On a robotic mower the shell rests on rubber cushions, and this part holds one of the rear ones above the electrical box. Take as datum the point on the box's flat top under the cushion's axis: M6 bolts enter the top at x −41 and 35; the cushion's stop plate sits at height 46, held by an M8 bolt from below on the axis and clocked by a 4 mm pin at x −12.5; a position sensor 24 mm wide is screwed to an upright face at x 22 by two M3 screws, at y ±7 and height 32. The cushion is 30 mm across. Lifting the mower by its shell pulls up with 350 N, and a collision pushes level along x with 200 N at height 80; it works outdoors, and the yearly need is 1,000.

Everything here is a seat at a given height with a foot on each side, so one strap bent into a hat does the job. I use 32 × 3 mm flat bar in 5052-H32, which bends at a 3 mm inside radius and needs no paint outdoors. The width just carries the 30 mm cushion, and only the length has to be cut.

The top is 44 mm wide outside, which puts one leg's face at x 22 for the sensor. Its M3 holes are tapped straight into the 3 mm leg. The 38 mm between the legs leaves room for the M8 bolt's head.

Lifting bends the top most: 350 N × 41 mm / 4 over 35 mm³ at the bolt hole is 101 MPa. The level push bends the longer foot: 200 × 80/76 = 210 N at 20.5 mm, over 38 mm³ at its bolt hole, is 113 MPa. Yield is about 190. The holes are drilled after bending, in a jig, so bend scatter does not move them.

The model, in CadQuery:

```python
"""Rear tower."""

import cadquery as cq

SIDES = (-1, 1)
CLEAR = {3: 3.4, 4: 4.5, 5: 5.5, 6: 6.6}  # clearance holes
SKIN = 3
MOUNTS = [(s * x, y, z) for x, y, z in ((346, -548, 328), (282, 56, 405)) for s in SIDES]  # seats of the four bolts
SPACER_L = 48
CUSHION = (30, 30)
CUSHION_PIN = 4
CUSHION_PIN_X = -12.5
FLAG_T = 3
GAUGE = 3
PLATE = 4
RAIL_X = 305
FRAME_Z = 161
BOX_TOP = 271
TOE, TOWER_TOP, TOWER_W, TOWER_FEET = 12, 44, 32, (RAIL_X - MOUNTS[1][0], 35)
HALL_SCREW = (7, 8)

MOUNT_HOLES = [((0, 0), 8.4), ((CUSHION_PIN_X, 0), CUSHION_PIN + 0.2)]


def hat(top, height, feet, width, gauge):
    """A strap bent over something top wide outside, with a bolt in each foot."""
    x, start, end = top / 2 - gauge, feet[0] - TOE, feet[1] + TOE
    under = [(-x, 0), (-x, height - gauge), (x, height - gauge), (x, 0)]
    over = [(-x - gauge, gauge), (-x - gauge, height), (x + gauge, height), (x + gauge, gauge)]
    strap = (
        cq.Workplane("XZ")
        .polyline([(start, 0), *under, (end, 0), (end, gauge), *over[::-1], (start, gauge)])
        .close()
        .extrude(width / 2, both=True)
    )
    inside = [over[0], under[1], under[2], over[3]]
    outside = [under[0], over[1], over[2], under[3]]
    for corners, radius in ((inside, gauge), (outside, 2 * gauge)):
        strap = (
            strap.edges("|Y")
            .filter(lambda e: (round(e.Center().x, 3), round(e.Center().z, 3)) in corners)
            .fillet(radius)
        )
    return (
        strap.faces(">Z")
        .workplane(origin=(0, 0, 0))
        .pushPoints([(foot, 0) for foot in feet])
        .hole(CLEAR[6])
    )


def tower_top(k):
    return MOUNTS[k][2] - SKIN - SPACER_L - FLAG_T - CUSHION[1] - PLATE


TOWER_HEIGHTS, TOWER_SENSOR = (tower_top(0) - FRAME_Z - PLATE, tower_top(2) - BOX_TOP), 14


def tower(height):
    part = hat(TOWER_TOP, height, TOWER_FEET, TOWER_W, GAUGE)
    for at, d in MOUNT_HOLES:
        part = part.faces(">Z").workplane(origin=(0, 0, 0)).pushPoints([at]).hole(d)
    sensor_holes = (
        cq.Workplane("YZ", origin=(TOWER_TOP / 2, 0, height - TOWER_SENSOR))
        .pushPoints([(s * HALL_SCREW[0], 0) for s in SIDES])
        .circle(1.5)
        .extrude(-GAUGE)
    )
    return part.cut(sensor_holes)


result = tower(TOWER_HEIGHTS[1])
```
